At the back of a robot's elbow, a removable cover gives access to a motor and a coil of cable, and keeps splashes out. Measure from the elbow's pivot axis, with x forward, z up and y along the pivot. The elbow's flat seat is at x = -58, about 98 wide and 147 high, from z -57 to 90. It has M3 threads at (y, z) = (±41, -15) and (±27, 74). The motor ends at x = -60, and the cable coil reaches x = -80 near z = 30. The elbow swings in a fork whose inner faces are at y = ±52 and whose floor comes within 129 mm of the pivot. The cover bears no load but knocks. We build 400 a year.

The cable coil sets the depth: the inside reaches x = -82, 2 mm behind it, and with a 4 mm wall the outside ends at -86. The edges are drawn in toward the back, so the corners stay about 115 mm from the pivot and pass the fork's floor. The widest part is under 50 mm from the centre plane, inside the 52 mm prongs.

It is sand cast in A356, dome up, since a double-curved shell cannot be bent from sheet and 400 a year earns no die. The seat is then milled: a small land round each screw meets the elbow, and the rim stands back 0.9 mm for a 1.5 mm foam gasket.

The four M3 screws sit in notches 8 mm wide that are open to the cover's edge, so a driver reaches them straight from behind. Their floors are at x = -66, which leaves 8 mm of metal under each head. Tumbling takes the burrs off the notches before painting.

The model, in FreeCAD:

```python
"""Elbow cover."""

import math

import FreeCAD as App
import Part
from FreeCAD import Vector

ELBOW_OFFSET = 45
X = Vector(1, 0, 0)
DRAFT = math.tan(math.radians(1.2))  # of the elbow, whose mould parts on y = 0; the cover follows its outline
STOCK, PRINT = 2, 12  # on faces that are machined, and of a cover's core
COVER_WALL = 4
SEAM = 0.9


def running(steps):
    """The running total of the steps, from 0."""
    run = [0]
    for step in steps:
        run.append(run[-1] + step)
    return run


def even(rows, count, sizes):
    """Rows at even steps, on curves through the given ones that never overshoot; the first `sizes` columns are lengths."""
    steps = [math.hypot(b[0] - a[0], max(abs(v - u) for u, v in zip(a[1:sizes], b[1:sizes]))) for a, b in zip(rows, rows[1:])]
    rates = [[(v - u) / h for u, v in zip(a, b)] for a, b, h in zip(rows, rows[1:], steps)]
    slopes = [rates[0]]
    for a, b in zip(rates, rates[1:]):
        slopes.append([2 * p * q / (p + q) if p * q > 0 else 0 for p, q in zip(a, b)])
    slopes.append(rates[-1])
    run, out = running(steps), []
    for i in range(count):
        s = run[-1] * i / (count - 1)
        k = min(sum(r <= s for r in run), len(steps)) - 1
        t, h = (s - run[k]) / steps[k], steps[k]
        out.append([(1 + 2 * t) * (1 - t) ** 2 * a + t * (1 - t) ** 2 * h * p + t * t * (3 - 2 * t) * b + t * t * (t - 1) * h * q
                    for a, b, p, q in zip(rows[k], rows[k + 1], slopes[k], slopes[k + 1])])
    return out


def spline(points, start, end):
    """A cubic spline through points at parameters 0, 1, 2..., with the given derivatives at its ends."""
    n = len(points) - 1
    factors, terms = [0], [start]
    for i in range(1, n):
        factors.append(1 / (4 - factors[-1]))
        terms.append(((points[i + 1] - points[i - 1]) * 3 - terms[-1]) * factors[-1])
    slopes = [end]
    for factor, term in zip(reversed(factors), reversed(terms)):
        slopes.append(term - slopes[-1] * factor)
    slopes.reverse()

    poles = [points[0], points[0] + start * (1 / 3)]
    for i in range(1, n):
        poles.append((points[i] + slopes[i] * (1 / 3)) * 2 - points[i + 1] + slopes[i + 1] * (1 / 3))
    poles += [points[n] - end * (1 / 3), points[n]]

    bspline = Part.BSplineCurve()
    bspline.buildFromPolesMultsKnots(poles, [4] + [1] * (n - 1) + [4], [float(i) for i in range(n + 1)], False, 3)
    return bspline.toShape()


def curve(point, count):
    """A spline through `count` even steps of point(t), t from 0 to 1."""
    fine = [point(k / 200) for k in range(201)]
    run = running([(b - a).Length for a, b in zip(fine, fine[1:])])
    points = [fine[0]]
    for k in range(1, count):
        s = run[-1] * k / count
        i = sum(r <= s for r in run) - 1
        points.append(fine[i] + (fine[i + 1] - fine[i]) * ((s - run[i]) / (run[i + 1] - run[i])))
    points.append(fine[-1])
    start, end = [(b - a).normalize() * (run[-1] / count) for a, b in (fine[:2], fine[-2:])]
    return spline(points, start, end)


def full(angle, n):
    """A point of the unit superellipse: n = 2 is a circle, 6 nearly a square."""
    return [math.copysign(abs(v) ** (2 / n), v) if abs(v) > 1e-9 else 0 for v in (math.cos(angle), math.sin(angle))]


def barrel(rows, mid, count):
    """A smooth solid along x through rows (x, bottom, top, half width, fullness below, fullness above), widest at z = mid, with draft from y = 0."""
    def section(x, z0, z1, half, below, above):
        def flank(way):
            def point(t):
                high, n = (z1 - mid, above) if t < 0.5 else (mid - z0, below)
                c, s = full(math.pi * t, n)
                return Vector(x, way * half * s, mid + c * (high - DRAFT * half * s * min(n - 2, 1)))
            return curve(point, 20)
        return Part.Wire([flank(1), flank(-1)])
    return Part.makeLoft([section(*row) for row in even(rows, count, 4)], True, False, False, 8)


def thinner(rows, wall):
    """The rows of the room inside a barrel."""
    def lean(k, i):
        a, b = rows[max(k - 1, 0)], rows[min(k + 1, len(rows) - 1)]
        return math.hypot(1, (b[i] - a[i]) / (b[0] - a[0]))
    return [(r[0], r[1] + wall * lean(k, 1), r[2] - wall * lean(k, 2), r[3] - wall * lean(k, 3), *r[4:]) for k, r in enumerate(rows)]


CLEAR = {3: 3.4, 4: 4.5, 5: 5.5, 6: 6.6}
BOTH = (1, -1)

NOTCH_W = 8
NOTCH_LAND = 5.6


def notch(floor, out):
    """It takes a screw's head, and is open to the cover's edge."""
    r = NOTCH_W / 2
    side = X.cross(out) * r
    end = floor + out * 11
    outline = Part.Wire([
        Part.Arc(floor + side, floor - out * r, floor - side).toShape(),
        Part.LineSegment(floor - side, end - side).toShape(),
        Part.Arc(end - side, end + out * r, end + side).toShape(),
        Part.LineSegment(end + side, floor + side).toShape(),
    ])
    return Part.Face(outline).extrude(X * -25)


ELBOW_REAR = -58
ELBOW_COVER_ROWS = [(-86, -40, 72, 36, 4, 2.5), (-80, -49, 82, 44, 4.5, 2.3), (-72, -54, 87, 47, 5, 2.2), (ELBOW_REAR + STOCK, -57.4, 90.5, 49.2, 5, 2.2)]
ELBOW_SCREWS = [Vector(ELBOW_REAR, way * y, z) for y, z in ((41, -15), (27, 74)) for way in BOTH]
ELBOW_COVER_FLOOR = -66
ELBOW_NOTCHES = [(Vector(ELBOW_COVER_FLOOR, p.y, p.z), Vector(0, p.y, max(p.z - ELBOW_OFFSET, 0)).normalize()) for p in ELBOW_SCREWS]


def elbow_cover_skin():
    return barrel(ELBOW_COVER_ROWS, ELBOW_OFFSET, 7)


def elbow_cover_core():
    rows, rear = thinner(ELBOW_COVER_ROWS, COVER_WALL), ELBOW_COVER_ROWS[0][0]
    room = barrel([(rear + COVER_WALL, -38, 70, 34, 4, 2.5), (-78, -45.5, 78, 40.5, 4.5, 2.3), *rows[2:], (rows[-1][0] + PRINT, *rows[-1][1:])], ELBOW_OFFSET, 9)
    return room.cut([Part.makeCone(21 / 2, 23 / 2, 35, Vector(rows[-1][0], p.y, p.z) + out * 4, X * -1) for p, out in ELBOW_NOTCHES])


def cover_seat():
    """A cover is drawn down on its round lands; its rim stands back by the seam, for the gasket."""
    lands = Part.makeBox(8, 120, 175, Vector(ELBOW_REAR, -60, -70))
    rim = Part.makeBox(SEAM + 1, 120, 175, Vector(ELBOW_REAR - SEAM, -60, -70))
    rim = rim.cut([Part.makeCylinder((NOTCH_LAND + 1) / 2, SEAM + 3, p - X * (SEAM + 1), X) for p in ELBOW_SCREWS])
    return [lands, rim]


def make_elbow_cover():
    """A casting: its outside, less its core, machined."""
    part = elbow_cover_skin().cut(elbow_cover_core())
    for seat in cover_seat():
        part = part.cut(seat)
    for p, out in ELBOW_NOTCHES:
        part = part.cut(notch(p, out))
    depth = ELBOW_REAR - ELBOW_COVER_FLOOR
    screws = [Part.makeCylinder(CLEAR[3] / 2, depth + 2, p - X * (depth + 1), X) for p in ELBOW_SCREWS]
    return part.cut(screws)


result = make_elbow_cover()
Part.show(result)
```
